The electronics of an underwater vehicle need a dry, round cabin for 30 m of sea water. Two end caps exist; this is the body between them. Distances count from the tube's end faces, in mm.

- The caps' flanges bear on the end faces, 228 apart.
- Each cap has a step of 196.0 diameter for the first 8, then a spigot of 194.38 to 28 deep. Two O-rings of 3.5 cord lie in grooves of 189 bottom diameter, centred 13.5 and 21.5 deep. They want about a fifth of squeeze.
- Four M4 radial screws, 5 from each end and at 45° to the vertical, hold each cap. The O-rings must not be cut by their holes.
- Outside, it is clamped in rings of 205.6 bore, lined with 3 mm rubber that wants 15 to 30% squeeze.
- Keep it light. 20 a year.

I start from 8 inch 6061 tube with a quarter-inch wall, as its round shape is nearly there, and turn and bore it from end to end.

The outside becomes 201 mm, which squeezes the clamp rubber by 23%. The bore is 194.5 mm, so each O-ring has 2.75 mm for its 3.5 mm cord, a squeeze of 21%.

That leaves a 3.25 mm wall. At 0.30 MPa the hoop stress is 9 MPa, and a thin-shell estimate puts buckling above 50 bar.

The first 8 mm at each end open to 196.2 mm. There the O-rings, 196 mm outside in their grooves, pass the screw holes unsqueezed; a taper then compresses them. The caps push with 0.30 × π/4 × 201² = 9.5 kN. On the narrowest ring of metal, at the chamfered mouth, that is 8 MPa.

Eight 4.5 mm holes are drilled in a jig.

The part in build123d (millimetres):

```python
"""Pressure tube."""

import math
from collections import namedtuple
from build123d import *

TUBE_D = 201
TUBE_BORE = 194.5
RELIEF_D, RELIEF = 196.2, 8  # the O-rings pass the screw holes unsqueezed
CONTROL_CABIN = 240
CAP_FLANGE = 6
CAP_SCREW_Z = -11
PITCH = {2: 0.4, 2.5: 0.45, 3: 0.5, 4: 0.7, 5: 0.8, 6: 1, 8: 1.25, 10: 1.5}
CUT = Mode.SUBTRACT
Drilling = namedtuple("Drilling", "at way d depth kind sink", defaults=("drill", 0))  # kind: drill, flat, ream, tap (blind) or thread (through)


def peg(at, way, d, length):
    return Solid.make_cylinder(d / 2, length, Plane(at, z_dir=way))


def circle_of(pcd, count, start=0):
    return [(pcd / 2 * math.cos(math.radians(start + 360 * k / count)), pcd / 2 * math.sin(math.radians(start + 360 * k / count))) for k in range(count)]


def outline(points, plane=Plane.XY, radius=0):
    """A face through the corners, facing the way the plane does."""
    if sum(a[0] * b[1] - a[1] * b[0] for a, b in zip(points, [*points[1:], points[0]])) < 0:
        points = points[::-1]
    face = Face(Wire.make_polygon(points))
    return plane * (face.fillet_2d(radius, face.vertices()) if radius else face)


def turned(profile, mode=Mode.ADD):
    """Revolves corners (diameter, z) about z."""
    revolve(outline([(d / 2, z) for d, z in profile], Plane.XZ), Axis.Z, mode=mode)


def drill(holes):
    tools = []
    for h in holes:
        tool = peg(h.at, h.way, h.d, h.depth)
        if h.kind == "tap":
            tool = tool.fuse(peg(h.at, h.way, h.d - PITCH[h.d], h.depth + 2 * PITCH[h.d]))
        if h.sink:
            tool = tool.fuse(Solid.make_cone(h.sink / 2, h.d / 4, (h.sink - h.d / 2) / 2, Plane(h.at, z_dir=h.way)))
        tools.append(tool)
    add(tools, mode=CUT)


TUBE_MOUTH = [(RELIEF_D + 1, 0), (RELIEF_D, 0.5), (RELIEF_D, RELIEF), (TUBE_BORE, RELIEF + 2.3)]
CAP_SCREWS = circle_of(2, 4, 45)


def tube_holes(cabin):
    return [Drilling((x * TUBE_D / 2, y * TUBE_D / 2, z - CAP_FLANGE), (-x, -y, 0), 4.5, 6) for x, y in CAP_SCREWS for z in (-CAP_SCREW_Z, cabin + CAP_SCREW_Z)]


cabin = CONTROL_CABIN

length = cabin - 2 * CAP_FLANGE
with BuildPart() as tube:
    turned([(TUBE_D, length), (TUBE_D, 0), *TUBE_MOUTH, *((d, length - z) for d, z in TUBE_MOUTH[::-1])])
    drill(tube_holes(cabin))

result = tube.part
```
